Each wing of a model airplane has a servo lying flat in its underside. It should come out together with its cover. Datum: x = 0 in the plane of the servo's arm, y = 0 at the middle of the servo, z = 0 on the cover's inner face.

- A frame in the wing receives the cover. It spans x −32 to +7 and y ±20.5, and takes 2.2 mm tapping screws at x −24, y ±15.5. Its opening is y ±17.5 wide between x −19.5 and −7.
- Servo: 23 × 12 mm, resting on z = 0. Its mounting tabs face x = −12 and have M2 holes at y ±14, z 6; nuts go behind.
- Arm and pushrod need everything from x −4 to +7.
- The pushrod pulls or pushes with up to 20 N along y, at x = 0.
- It may stand at most 2 mm below the frame.
- 3,000 a year, one design for both wings.

Cover and bracket become one ABS moulding: a plate with two lugs that the servo is screwed to.

The plate is 27.5 × 41 mm and 1.2 mm thick. It matches the frame on three sides and stops at x = −4.5, which leaves the arm free. Two 2.4 mm holes take its screws. It is symmetric about y = 0, so it fits either wing.

The lugs are 2 mm thick, 5.4 wide and 9 high, and stand against the servo's tabs. The pushrod's 20 N acts 13 mm to one side of them. With the screws 28 mm apart, that puts 20 × 13 / 28 = 9 N on each lug, 6 mm above the plate. The root's section modulus is 5.4 × 2² / 6 = 3.6 mm³, so this makes about 15 MPa. The 20 N itself, shared by both lugs along their width, adds about 6. ABS bears the sum.

The lugs taper by 0.55° and draw straight out of the core. Their 2.2 mm holes lie across that draw, so they are drilled afterwards, which saves a slide in the mould.

The model, in FreeCAD:

```python
"""Servo hatch."""

import math

import FreeCAD as App
import Part
from FreeCAD import Vector

SERVO = (22, 23, 12)
SERVO_TOP = -6
SERVO_TAB = (-12, -10)
SERVO_SCREWS = 28
SERVO_FRAME = (-32, 7, 20.5)
SERVO_HATCH_T = 1.2
SERVO_BOSSES = [(-24, y * 15.5) for y in (1, -1)]

LUG_THICK = 2
SERVO_LUG_HOLES = [(SERVO_TAB[0] - LUG_THICK / 2, y * SERVO_SCREWS / 2, SERVO[2] / 2) for y in (1, -1)]


def tapered_lug(x, y, length, width, height, taper):
    """A block centred on (x, y) that stands on z = 0 and narrows upwards."""
    inset = height * math.tan(math.radians(taper))
    a, b = length / 2, width / 2
    # makeWedge narrows along y, so the block is then stood upright
    lug = Part.makeWedge(-a, 0, -b, -b + inset, -a + inset,
                         a, height, b, b - inset, a - inset)
    lug.rotate(Vector(0, 0, 0), Vector(1, 0, 0), 90)
    lug.translate(Vector(x, y, 0))
    return lug


def servo_hatch_moulding():
    """It carries the servo on two lugs; its origin is that of the frame."""
    x0, _, half = SERVO_FRAME
    corner = 3
    plate = Part.makeBox(SERVO_TOP + 1.5 - x0, 2 * half, SERVO_HATCH_T,
                         Vector(x0, -half, -SERVO_HATCH_T))
    uprights = [e for e in plate.Edges if e.BoundBox.ZLength > SERVO_HATCH_T / 2]
    plate = plate.makeFillet(corner, uprights)
    for x, y in SERVO_BOSSES:
        plate = plate.cut(Part.makeCylinder(1.2, SERVO_HATCH_T + 2, Vector(x, y, -SERVO_HATCH_T - 1)))

    lugs = [
        tapered_lug(SERVO_TAB[0] - LUG_THICK / 2, y * (SERVO_SCREWS / 2 + 0.4),
                    LUG_THICK + 0.08, 5.4, SERVO[2] / 2 + 3, 0.55)
        for y in (1, -1)
    ]
    return plate.multiFuse(lugs).removeSplitter()


result = servo_hatch_moulding()
for x, y, z in SERVO_LUG_HOLES:
    result = result.cut(Part.makeCylinder(1.1, 2 * LUG_THICK, Vector(x - LUG_THICK, y, z), Vector(1, 0, 0)))

Part.show(result)
```
